A robot's screwdriver stands on a plate under a thin sheet housing. One upright must carry the lid and stiffen the housing.

Measure from the plate's top and the screwdriver's axis, x towards the rear.
- The motor is 46 mm across, so the upright starts behind x = 23 mm. The housing's rear edge is at x = 32 mm.
- Plate: two M4 clearance holes at x = 28, y = ±20 mm, screwed from below.
- Lid: underside at 254 mm, with M3 screws at x = 27.5, y = ±14 mm reaching 7.5 mm down.
- Housing: side walls 59 mm apart inside, each fixed by three M3 screws at x = 28 mm and heights of 20, 104 and 242 mm.
- The lid, its fittings and the cable push with up to 50 N at the top, in any direction.
- 1,500 a year; low mass.

The space behind the motor is 9 mm deep and 59 mm wide, which suits a flat bar standing on end. I use 8 mm, from x = 24 to 32 mm, leaving 1 mm to the motor. At 59 mm wide it fills the housing, so the side walls are screwed straight to its edges.

Under 50 N at the top, the foot sees 50 × 254 = 12.7 N m. Across the bar's thin way that is 12,700 / 629 = 20 MPa, small for 6061-T6. Alone, the top would bend 1.6 mm; the housing, screwed on at three heights, stiffens it.

The bar is sawn from 60 × 8 mm flat, milled on both edges to 59 mm wide and square at both ends to 254 mm, then drilled and tapped in a jig. There are two M4 holes in the foot, two M3 in the head and three M3 in each edge, all blind. The M4 holes keep 2 mm of metal on each side.

The model, in CadQuery:

```python
"""Tool column."""

import cadquery as cq

PITCH = {3: 0.5, 4: 0.7, 5: 0.8, 6: 1, 8: 1.25, 10: 1.5, 12: 1, 16: 1, 20: 1, 32: 1.5}
BOX_LENGTH = 64
BOX_WIDTH = 63
BOX_TALL = 254
BOX_SHEET = 2
COLUMN_T, BOX_SCREW_Z = 8, (20, 104, 242)
COLUMN_X = (BOX_LENGTH - COLUMN_T) / 2
COLUMN_WIDTH = BOX_WIDTH - 2 * BOX_SHEET

COLUMN_FEET, COLUMN_HEADS = [(COLUMN_X, y) for y in (-20, 20)], [(COLUMN_X - 0.5, y) for y in (-14, 14)]
COLUMN_SIDES = [(COLUMN_X, z) for z in BOX_SCREW_Z]


def drill(mouths, d, depth, way):
    """Blind tapped holes: the thread and its deeper tap drill, along (1) or against (-1) the normal."""
    thread = mouths.circle(d / 2).extrude(way * depth)
    tap_drill = mouths.circle((d - PITCH[d]) / 2).extrude(way * (depth + 2.5 * PITCH[d]))
    return thread.union(tap_drill)


plate = cq.Workplane("XY").pushPoints(COLUMN_FEET)
lid = cq.Workplane("XY").workplane(offset=BOX_TALL).pushPoints(COLUMN_HEADS)
near_side = cq.Workplane("XZ").workplane(offset=COLUMN_WIDTH / 2).pushPoints(COLUMN_SIDES)
far_side = cq.Workplane("XZ").workplane(offset=-COLUMN_WIDTH / 2).pushPoints(COLUMN_SIDES)

result = (
    cq.Workplane("XY")
    .center(COLUMN_X, 0)
    .box(COLUMN_T, COLUMN_WIDTH, BOX_TALL, centered=(True, True, False))
    .cut(drill(plate, 4, 10, 1))
    .cut(drill(lid, 3, 9, -1))
    .cut(drill(near_side, 3, 8, -1))
    .cut(drill(far_side, 3, 8, 1))
)
```
